- Open-ended tray under a drone's frame: it supports two batteries and carries the payload rails; 40 a year.
- Datum: centre of its underside, x forward. The frame's flat belly is at z = 312.5 mm.
- Frame: M5 screws at x = ±25, ±132, ±240 on y = ±271. Clamp bars, 3 mm thick, press up from below between y = ±245.5 and ±281.
- Batteries: 222 × 284 mm, 32.3 kg each, standing on mats at x = ±121. They need cooling air.
- End panels: 4 mm rivets through the sides at x = ±282, z = 30, 155, 280; the panels are 483 mm wide.
- Rails below, 30 mm wide, lie against the floor over its whole length: M8 bolts at x = ±277, y = ±152, which also clamp the end panels' feet onto the floor.
- A 12 mm cable grommet at x = 277, y = 85.
- Load: a 150 kg payload and both batteries, at up to 1.7 g: 3.6 kN in all.
- Rain must run out.

The load hangs from two rows of screws, so one folded sheet can carry it: floor, two sides and two outward lips. I use 5052-H32, 1.5 mm thick, which bends without cracking at a 2 mm inner radius. The laser cuts all openings first. On the brake the lips are bent before the sides.

The box is 590 mm long and 486 wide, and its lips reach y = ±281. Twelve screws share the 3.6 kN, 300 N each on average. The screws stand 28 mm outside the sides, where a bare lip would bend; the clamp bars support it almost up to the bend.

The rail bolts pass through the floor close to the end panels, so the payload's pull reaches stiff corners.

Twelve slots in each side, 96 × 14 mm, let air to the batteries. A window under each battery, 152 × 204 mm, and four more beside them save weight, admit air and let water out.

The part in FreeCAD (millimetres):

```python
"""Battery box."""

import FreeCAD as App
import Part
from FreeCAD import Vector

ARM_Z = 1130
WALL_H = 120
PLATE_T = 2.5
FLOOR_Z = ARM_Z - WALL_H / 2
BELLY_Z = FLOOR_Z - PLATE_T
WALL_SCREW_IN = 9
INNER_Y = 262
SIDE_SCREWS_X = (-240, -132, -25, 25, 132, 240)
PACK_L = 222
PACK_W = 284
PACK_X = 121
BOX_L = 590
BOX_W = 486
BOX_Z = 755
BOX_T = 1.5
BOX_R = 2
BOX_LIP_Y = 281
BOX_SIDE_FLANGE = 22
RIVETS_Z = (785, 910, 1035)
VENT_ROWS_Z = (825, 885, 945)
VENT_H = 14
SIDE_VENT = (96, 136)
RAIL_Y = 152
RAIL_BOLTS_X = 277
SMALL_DUCT_D = 12
CLEARANCE = {3: 3.4, 4: 4.5, 5: 5.5, 6: 6.6, 8: 9, 10: 11}


def corners(x, y):
    return [(i * x, j * y) for i in (-1, 1) for j in (-1, 1)]


def drill(places, diameter, depth):
    return [Part.makeCylinder(diameter / 2, depth, Vector(*at), Vector(0, 0, -1)) for at in places]


INNER_HOLES = [(x, j * (INNER_Y + WALL_SCREW_IN)) for j in (1, -1) for x in SIDE_SCREWS_X]


def rounded_face(points, radii):
    """A face with square corners, each rounded by its own radius (0 leaves it sharp)."""
    arcs = []
    for i, (at, r) in enumerate(zip(points, radii)):
        u = (points[i - 1] - at).normalize()
        v = (points[(i + 1) % len(points)] - at).normalize()
        middle = at + (u + v) * (r * (1 - 0.5 ** 0.5))
        arcs.append((at + u * r, middle, at + v * r, r))
    edges = []
    for i, (start, middle, end, r) in enumerate(arcs):
        if r > 0:
            edges.append(Part.Arc(start, middle, end).toShape())
        edges.append(Part.LineSegment(end, arcs[(i + 1) % len(arcs)][0]).toShape())
    return Part.Face(Part.Wire(edges))


def sheet_section(path, thickness, radius):
    """A bent strip: path is its face on the right-hand side, radius the inner radius of each bend."""
    points = [Vector(0, y, z) for y, z in path]
    normals = [Vector(0, -(b - a).z, (b - a).y).normalize() for a, b in zip(points, points[1:])]
    pairs = list(zip(normals[:1] + normals, normals + normals[-1:]))
    inner = [at + (m + n) * (thickness / (1 + m.dot(n))) for at, (m, n) in zip(points, pairs)]
    left = [m.cross(n).x > 0 for m, n in pairs[1:-1]]
    path_radii = [0] + [radius + thickness if turn else radius for turn in left] + [0]
    inner_radii = [0] + [radius if turn else radius + thickness for turn in left] + [0]
    return rounded_face(points + inner[::-1], path_radii + inner_radii[::-1])


BOX_H = BELLY_Z - BOX_Z
RIVET_X = BOX_L / 2 - BOX_SIDE_FLANGE + 9
BOX_DUCT = (RAIL_BOLTS_X, 85)
MAT_WINDOW = (PACK_L - 70, PACK_W - 80, 10)


def window(x, y, length, width, radius):
    a, b = length / 2, width / 2
    points = [Vector(x + i * a, y + j * b, 0) for i, j in ((-1, -1), (1, -1), (1, 1), (-1, 1))]
    return rounded_face(points, [radius] * 4).extrude(Vector(0, 0, BOX_T))


def vents(length, pitch):
    r = VENT_H / 2
    a = length / 2 - r
    slot = Part.Face(Part.Wire([
        Part.LineSegment(Vector(-a, 0, -r), Vector(a, 0, -r)).toShape(),
        Part.Arc(Vector(a, 0, -r), Vector(a + r, 0, 0), Vector(a, 0, r)).toShape(),
        Part.LineSegment(Vector(a, 0, r), Vector(-a, 0, r)).toShape(),
        Part.Arc(Vector(-a, 0, r), Vector(-a - r, 0, 0), Vector(-a, 0, -r)).toShape(),
    ])).extrude(Vector(0, BOX_W, 0))
    return [slot.translated(Vector((k - 1.5) * pitch, -BOX_W / 2, z - BOX_Z))
            for k in range(4) for z in VENT_ROWS_Z]


w, h = BOX_W / 2, BOX_H - BOX_T
section = sheet_section([(-BOX_LIP_Y, h), (-w, h), (-w, 0), (w, 0), (w, h), (BOX_LIP_Y, h)], BOX_T, BOX_R)
box = section.translated(Vector(-BOX_L / 2, 0, 0)).extrude(Vector(BOX_L, 0, 0))

cuts = vents(*SIDE_VENT)
cuts += [Part.makeCylinder(2.1, BOX_W, Vector(i * RIVET_X, -w, z - BOX_Z), Vector(0, 1, 0))
         for i in (1, -1) for z in RIVETS_Z]
# lightening, and air for the packs
cuts += [window(x, 0, *MAT_WINDOW) for x in (PACK_X, -PACK_X)]
cuts += [window(x, y, 190, 46, 15) for x, y in corners(PACK_X, RAIL_Y + 46)]
cuts += drill([(x, y, BOX_H) for x, y in INNER_HOLES], CLEARANCE[6], BOX_T)
cuts += drill([(x, y, BOX_T) for x, y in corners(RAIL_BOLTS_X, RAIL_Y)], CLEARANCE[8], BOX_T)
cuts += drill([(*BOX_DUCT, BOX_T)], SMALL_DUCT_D, BOX_T)

result = box.cut(cuts)
Part.show(result)
```
